- Removable lid on the palm side of a prosthetic hand's socket. It covers the electronics and beds the lower half of the wearer's lined limb.
- 200 a year, each to a different limb scan.
- Datum: index knuckle; x to the fingertips, y to the little finger, z out of the back.
- Finger frame: underside at z = -5.5, M2 threads at (x, y) = (-13.5, 8.4), (-11.6, 28.2) and (-18.0, 50.6).
- Shell: seam falls from z = -3 at the knuckles to -11 at x = -80. It has two teeth on each long side, 10 mm wide, which reach z = -9.5 at x = -30 and z = -14.8 at x = -78. The outside surface runs on from the shell's.
- Wrist: M2 screws along y at x = -91, z = -8, one each side. Their heads seat on the shell at y = 0.9 and 57.9; their threads start in the liner, 3.1 mm further in.
- Thumb: keep clear from x = -68.5 to -43, up to y = 15.5.
- Swing housing of the thumb: its motor tube, 12.4 mm square and tilted 12 degrees, runs along y at x = -55.4, z = -9.2, from the thumb's space to y = 52. Below the tube, the plate shuts that space off from the electronics.
- Electrodes: one each side at x = -79, z = -7, with flanges of 9 x 13 mm whose backs lie at y = 4.8 and 54.4.
- With 1 kg on each of four fingertips, the frame's lower edge pulls forward with about 230 N.
- Sweat; a soft pad covers the outside.

No two plates are alike, so a mould or laminating form would serve one wearer only. Sintered PA12 needs neither, and builds the outer wall, limb bed and screw bosses in one piece.

The outer wall is 1.6 mm. Inside it, a 1.2 mm bed follows the liner with 0.1 mm of play, so the limb rests on a surface and not on ribs. Three bosses of 7.4 mm reach up to the frame; each takes about 230 / 3 = 77 N. Their countersunk screw heads sit inside the bosses, under the pad. The plate's stepped front edge passes 1.6 mm from the axis of the boss at y = 28.2, and would cut open the head's bore, which has a radius of 2.25 mm. So the bosses stay whole where they stand out past the edge. There they end 0.3 mm below the finger bases, whose undersides are level with the frame's.

Notches fit the shell's teeth with 0.25 mm to spare and stop the plate sliding along the seam. At the wrist, two lugs 1.6 mm thick reach up inside the shell, so the screws that hold the liner also hold the plate's rear.

Without a front wall, a slot 4 to 6 mm high between the lid's floor and the frame's underside would be open across the hand, but for the three bosses, and let in sweat and rain. A wall at least 1.6 mm thick follows the front edge and closes the slot up to the frame and, beside it, up to the seam. It only meets the frame, so its top is sealed with peelable silicone, as the seam is.

CAD program (CadQuery, mm):

```python
"""Palm plate. The lid over the electronics, under the pad; it ties the frame's lower edge to the shell against the grip."""

import cadquery as cq
from math import cos, pi, sin

SIDES = (1, -1)
SIDE = "XZ"  # side outlines are drawn as (x, z)
FINGER_PITCH = 19.9
STAGGER = (0, 2, -1, -5)
FAN = (0, 0.5, 1.5, 3)
KNUCKLES = [cq.Location((x, k * FINGER_PITCH, 0), (0, 0, 1), fan) for k, (x, fan) in enumerate(zip(STAGGER, FAN))]
BASE_BACK = 10
BASE_BOTTOM = -5.5
ROOT = cq.Location((-55.5, 5, -20.5), (0, 1, 0), -12) * cq.Location(cq.Plane((0, 0, 0), (0, 0, -1), (-1, 0, 0)))
WORM_MODULE = 0.7
WORM_D = 8.1
SECTOR_TEETH = 20
WORM_X = -(WORM_D + WORM_MODULE * SECTOR_TEETH) / 2
SWING_HALF = 6.2
FOOT_X = WORM_X - SWING_HALF
EAR_SCREW = (-10, -3)
SHELL = [(-2, -11, 70.7, -10, 11.8, 7, 4.2, 1), (-16, -11, 70.7, -13, 12, 6.2, 3.8, 0.5), (-30, -10, 69.5, -16.5, 12.6, 4.5, 3.2, -2),
         (-44, -8.4, 67, -19, 13.2, 3.3, 2.8, -4), (-58, -6.5, 64.5, -21.5, 13.6, 2.8, 2.5, -6), (-72, -3.5, 62, -24, 13.8, 2.6, 2.25, -7),
         (-86, -0.5, 59.5, -27.5, 14, 2.5, 2.4, -8), (-93, 1.2, 57.6, -27.4, 13.6, 2.45, 2.5, -7.8), (-100, 3, 55.5, -26, 12.9, 2.4, 2.5, -7.5),
         (-107, 3.5, 54.7, -25.2, 12.8, 2.35, 2.4, -7.4), (-114, 2.8, 55.3, -26, 13.6, 2.3, 2.3, -7.4)]
WALL = 1.6
SEAM = [(2, -3), (-35, -6), (-60, -8.5), (-80, -11), (-120, -10)]  # between shell and palm plate, as (x, z)
RIM = [(-105.5, -40), (-104, -13), (-104.5, 0), (-107.5, 12), (-111, 24)]  # the wrist opening
PLATE_NOTCH = (-68.5, -43), (-40, 15.5), 4  # for the thumb, as x, y and radius
FRAME_T = 5.5
FRAME_END = 7.5
SEAM_TEETH, SEAM_TOOTH_W = [(-30, -9.5), (-78, -14.8)], 10  # x and z of their ends; under the pad, they key the plate to the shell
PLATE_SCREW_X, PLATE_SCREW_Y, PLATE_SCREW_Z = -13.5, 8.4, -8.5
WRIST_SCREW, WRIST_SCREW_Y = (-91, -8), (0.9, 57.9)
LUG_DEPTH, LUG_T = 1.5, 1.6  # of the palm plate's lugs, under the wrist screws' heads
ANCHOR_PAD_D = 14.5
ANCHOR_FACE = LUG_DEPTH + LUG_T
LINER = [(-70.5, 25, 35, -9, -3, 2, 2, -6), (-71.2, 14, 45.5, -15.5, 3.5, 2.3, 2.3, -6), (-74.5, 8, 51.5, -20, 8, 2.4, 2.4, -6.5),
         (-82, 6.8, 52.4, -23.8, 11.3, 2.4, 2.4, -7), (-92, 6.8, 52, -25.3, 11.6, 2.4, 2.5, -7.5), (-104, 6, 52.4, -23.2, 10.3, 2.35, 2.4, -7.4),
         (-117, 5.5, 51, -23.8, 10.4, 2.2, 2.2, -7.5), (-134, 5, 50, -26.5, 6.4, 2.2, 2.2, -10.5), (-154, 4.5, 50, -30.8, 2.6, 2.1, 2.1, -14.5),
         (-175, 4, 50.5, -35.5, -0.8, 2.1, 2.1, -18), (-198, 3, 51.5, -41.8, -4, 2.1, 2.1, -22)]
ELECTRODE, ELECTRODE_AT, ELECTRODE_Y, ELECTRODE_FLANGE = (7, 11), (-79, -7), (6.6, 52.6), 1.8
POCKET_REACH, POCKET_MOUTH, POCKET_GAP = 5, 3.8, 7.2  # an electrode's pocket opens through the inner socket, over its leads, and into the anchor's seat
CUP_PLAY, CUP_WALL = 0.1, 1.2  # the inner socket, half on the shell and half on the palm plate, which beds the liner all round
WELL_Y, WELL_Z, WELL_WALL, WELL_PLAY = -10.5, (-11.5, 11.2), 1.1, 0.3  # round the thumb's root, in its frame; it shuts the notch off from the electronics
M2_CLEAR = 2.2
M2_SINK = 4.5
POST_D = 6.4


def block(xs, ys, zs):
    low = (min(xs), min(ys), min(zs))
    size = (max(xs) - low[0], max(ys) - low[1], max(zs) - low[2])
    return cq.Workplane("XY").box(*size, centered=False).translate(low)


def point(place, *xyz):
    return (place * cq.Location(xyz)).toTuple()[0]


def section(x, y0, y1, z0, z1, above, below, mid, count=32):
    points = []
    for k in range(count):
        c, s = cos(2 * pi * (k + 0.5) / count - 0.3), sin(2 * pi * (k + 0.5) / count - 0.3)
        full, high = (above, z1 - mid) if s > 0 else (below, mid - z0)
        r = (abs(c) ** full + abs(s) ** full) ** (-1 / full)
        points.append(cq.Vector(x, (y0 + y1) / 2 + (y1 - y0) / 2 * r * c, mid + high * r * s))
    return cq.Wire.assembleEdges([cq.Edge.makeSpline(points, periodic=True, parameters=list(range(count + 1)))])


def sculpt(rows, inset=0.0):
    """A smooth solid through the rows, smaller all round by inset."""
    wires = [section(x, y0 + inset, y1 - inset, z0 + inset, z1 - inset, *rest) for x, y0, y1, z0, z1, *rest in rows]
    return cq.Workplane(obj=cq.Solid.makeLoft(wires))


def zone(curve, *corners):
    """All that lies, seen from the side, inside a curve closed by straight lines through the corners."""
    side = cq.Workplane(SIDE, origin=(0, 120, 0)).moveTo(*curve[0]).spline(curve[1:], includeCurrent=True)
    for corner in corners:
        side = side.lineTo(*corner)
    return side.close().extrude(240)


def knuckle_line(depth, forward_half, rear_half, end):
    """The stepped line that lies depth behind the four knuckles, from the thumb side on."""
    corners = []
    for k, place in enumerate(KNUCKLES):
        for s in (-1, 1):
            half = end if not 0 <= k + s < 4 else forward_half if STAGGER[k] > STAGGER[k + s] else rear_half
            corners.append(point(place, -depth, s * half, 0)[:2])
    return corners


def frame_outline(grow=0.0):
    return knuckle_line(BASE_BACK - 10 * grow, 9.1, 10.2, FRAME_END + grow) + knuckle_line(BASE_BACK + FRAME_T + grow, 7.8 - grow, 11.5 + grow, FRAME_END + grow)[::-1]


PLATE_SCREWS = [point(KNUCKLES[k], PLATE_SCREW_X, s * PLATE_SCREW_Y, 0)[:2] for k, s in ((0, 1), (1, 1), (3, -1))]


def ahead(depth, wall=0.0):
    """All that lies ahead of the stepped line behind the knuckles, and a wall along the line's rear."""
    line = knuckle_line(depth + wall, 9.1 - wall, 9.9 + wall, 30)
    return cq.Workplane("XY", origin=(0, 0, -50)).polyline([*line, (20, line[-1][1]), (20, line[0][1])]).close().extrude(100)


def behind_rim():
    return zone(RIM, (-130, RIM[-1][1]), (-130, RIM[0][1]))


def palm_side(gap=0.0):
    return zone([(x, z - gap) for x, z in SEAM], (SEAM[-1][0], -45), (SEAM[0][0], -45))


def seam_teeth(grow=0.0):
    teeth = cq.Workplane()
    for x, z in SEAM_TEETH:
        teeth = teeth.union(block((x - SEAM_TOOTH_W / 2 - grow, x + SEAM_TOOTH_W / 2 + grow), (-30, 90), (z - grow, 0)))
    return teeth


def thumb_notch():
    xs, ys, radius = PLATE_NOTCH
    return block(xs, ys, (-50, 0)).edges("|Z and >Y").fillet(radius)


def plate_lug(y, s):
    x, z = WRIST_SCREW
    return block((x - 3.2, x + 3.2), (y + s * LUG_DEPTH, y + s * (LUG_DEPTH + LUG_T)), (z - 6.5, z + 3))


def screw_bosses(top):
    return cq.Workplane("XY", origin=(0, 0, top)).pushPoints(PLATE_SCREWS).circle((POST_D + 1) / 2).extrude(-20 - top)


def trimmed_skin():
    """The plate screws' bosses stay whole ahead of the stepped edge, just below the finger bases."""
    front = ahead(BASE_BACK + 0.1).cut(screw_bosses(BASE_BOTTOM - 0.3))
    return sculpt(SHELL).cut(front).cut(behind_rim())


def limb(wall):
    """The liner's outside, moved inward by a wall."""
    return sculpt([(x - wall * (k < 3), *rest) for k, (x, *rest) in enumerate(LINER)], wall)


def under_wrist_screws(d, start, end):
    x, z = WRIST_SCREW
    rods = cq.Workplane()
    for y, s in zip(WRIST_SCREW_Y, SIDES):
        rods = rods.union(cq.Workplane("XZ", origin=(x, y + s * start, z)).circle(d / 2).extrude(-s * (end - start)))
    return rods


def inner_socket():
    """Still solid, with a seat behind each anchor; it runs out into the outer wall."""
    return (
        limb(-CUP_PLAY - CUP_WALL)
        .union(under_wrist_screws(ANCHOR_PAD_D + 2 * CUP_WALL, -WALL, ANCHOR_FACE + 7))
        .intersect(sculpt(SHELL, WALL / 4))
        .cut(behind_rim())
    )


def electrode_pockets():
    """Their backs keep the electrodes on the skin; the leads leave at their upper ends."""
    (w, h), (x, z) = ELECTRODE, ELECTRODE_AT
    pockets = cq.Workplane()
    for y, s in zip(ELECTRODE_Y, SIDES):
        back = y - s * (ELECTRODE_FLANGE + 0.1)
        through = (back, y + s * POCKET_REACH)
        pockets = (
            pockets
            .union(block((x - w / 2 - 1.2, x + w / 2 + 1.2), through, (z - h / 2 - 1.2, z + h / 2 + 1.2)))
            .union(block((WRIST_SCREW[0], x), through, (WRIST_SCREW[1] - POCKET_GAP / 2, WRIST_SCREW[1] + POCKET_GAP / 2)))
            .union(block((x - 2, x + w / 2 + 1.2), through, (z, z + h / 2 + POCKET_MOUTH)))
            .union(block((x - 2, x + w / 2 + 1.2), (back, y + s * 1), (z, z + h / 2 + 6)))
        )
    return pockets


def thumb_well():
    """The palm plate's rear wall round the swing housing's block, and its rib over the motor tube."""
    (front, rear), floor, top = WELL_Z, FOOT_X - WELL_PLAY, WORM_X + SWING_HALF
    well = (
        block((top + WELL_PLAY, 8), (WELL_Y - WELL_WALL - WELL_PLAY, WELL_Y - WELL_PLAY), (front + WELL_PLAY, rear + 3))
        .union(block((floor, 8), (WELL_Y - WELL_WALL - WELL_PLAY, 20), (rear, rear + 3)))
        .cut(block((EAR_SCREW[0] - 5, 8), (WELL_Y + 3, 20), (rear, rear + 1.7)))  # the ear screw's head
    )
    return cq.Workplane(obj=well.val().moved(ROOT))


def anchor_pads(play=0.0):
    return under_wrist_screws(ANCHOR_PAD_D + play, ANCHOR_FACE, ANCHOR_FACE + 6)


lugs = cq.Workplane()
for y, s in zip(WRIST_SCREW_Y, SIDES):
    lugs = lugs.union(plate_lug(y, s))
lugs = lugs.cut(under_wrist_screws(M2_CLEAR + 0.2, 0, 6)).union(screw_bosses(BASE_BOTTOM))

openings = (
    thumb_notch()
    .union(seam_teeth(0.25))
    .union(anchor_pads(2 * CUP_PLAY))
    .union(electrode_pockets())
    .union(cq.Workplane("XY", origin=(0, 0, BASE_BOTTOM)).polyline(frame_outline(0.2)).close().extrude(10))
)
screw_hole = (
    cq.Workplane(SIDE)
    .polyline([(0, -20), (M2_SINK / 2, -20), (M2_SINK / 2, PLATE_SCREW_Z), (M2_CLEAR / 2, PLATE_SCREW_Z + (M2_SINK - M2_CLEAR) / 2), (M2_CLEAR / 2, 0), (0, 0)])
    .close()
    .revolve(360, (0, 0, 0), (0, 1, 0))
)
for px, py in PLATE_SCREWS:
    openings = openings.union(screw_hole.translate((px, py, 0)))

back = block((-118, 0), (-20, 80), (-20, 20)).cut(palm_side(0.1)).cut(lugs)

hollow = sculpt(SHELL, WALL).cut(ahead(BASE_BACK + 0.1, WALL)).cut(lugs).cut(thumb_well())  # leaves a front wall, up to frame and seam
part = trimmed_skin().cut(hollow).union(inner_socket())
for waste in (back, openings, limb(-CUP_PLAY)):
    part = part.cut(waste)

result = part
```
